Along each side of a crawler's body, a row of these gears carries the drive from axle to axle. Three stand between neighbouring axles, 36 mm apart. The outer two also mesh at 42 mm centres with axle gears of 32 teeth, module 1.5, 20 degrees and 8 mm face. Each turns on the outer ring of a 10 x 26 x 8 ball bearing whose inner ring is fixed. At worst one wheel takes the whole side's peak of 16 N m through the row, at about 60 rpm, in either direction. They run greased in dry gas, and 2,400 are needed a year.

The centres leave a pitch diameter of 36 mm, which is 24 teeth of module 1.5. The worst tooth load is 16 N m on the axle gear's 24 mm radius, or 667 N. Over the 8 mm face that is about 160 MPa at the root.

An idler's teeth are bent one way by one neighbour and the other way by the next, so the load reverses in every turn. I therefore use 16MnCr5, hobbed and case-hardened to 58 HRC with a thin 0.3 mm case, which leaves the teeth a tough core.

The gear is as wide as its bearing, so it needs no hub. Under the roots the rim is still 3.1 mm thick. Because the outer ring turns with the gear it must not creep, so the bore is ground 0.012 mm under the bearing's 26 mm after hardening.

CAD program (CadQuery, mm):

```python
"""Idler gear."""

import math
import cadquery as cq

BEARING_PRESS = 0.012
LEAD_IN = 0.4
MODULE = 1.5
IDLER_TEETH = 24
GEAR_W = 8
IDLER_BORE = 26


def flank(module, count, backlash):
    """An involute flank of 20 degrees from root to tip, as (radius, half the tooth's angle)."""
    pitch, pressure = module * count / 2, math.radians(20)
    base, root, tip = pitch * math.cos(pressure), pitch - 1.25 * module, pitch + module
    involute = lambda a: math.tan(a) - a
    half = lambda r: (math.pi * module / 2 - backlash) / (2 * pitch) + involute(pressure) - involute(math.acos(min(base / r, 1)))
    return [(r, half(r)) for r in [root] + [base + (tip - base) * k for k in (0, 0.15, 0.4, 0.7, 1)]]


def spur_teeth(module, count, width):
    """A toothed disc with one tooth on +x."""
    side, step = flank(module, count, module / 20), 2 * math.pi / count
    (root, wide), (tip, land) = side[0], side[-1]
    polar = lambda r, a: (r * math.cos(a), r * math.sin(a))
    outline = cq.Workplane("XY").moveTo(*polar(root, -wide))
    for k in range(count):
        mid = k * step
        rising = [polar(r, mid - half) for r, half in side]
        falling = [polar(r, mid + half) for r, half in reversed(side)]
        outline = (
            outline.lineTo(*rising[1])
            .spline(rising[2:], includeCurrent=True)
            .threePointArc(polar(tip, mid), polar(tip, mid + land))
            .spline(falling[1:-1], includeCurrent=True)
            .lineTo(*falling[-1])
            .threePointArc(polar(root, mid + step / 2), polar(root, mid + step - wide))
        )
    return outline.close().extrude(width)


gear = (
    spur_teeth(MODULE, IDLER_TEETH, GEAR_W)
    .faces(">Z")
    .workplane(origin=(0, 0, GEAR_W))
    .hole(IDLER_BORE - BEARING_PRESS)
)
# both ends of the bore
gear = gear.edges("%CIRCLE").edges(cq.selectors.RadiusNthSelector(0)).chamfer(LEAD_IN)

result = gear
```
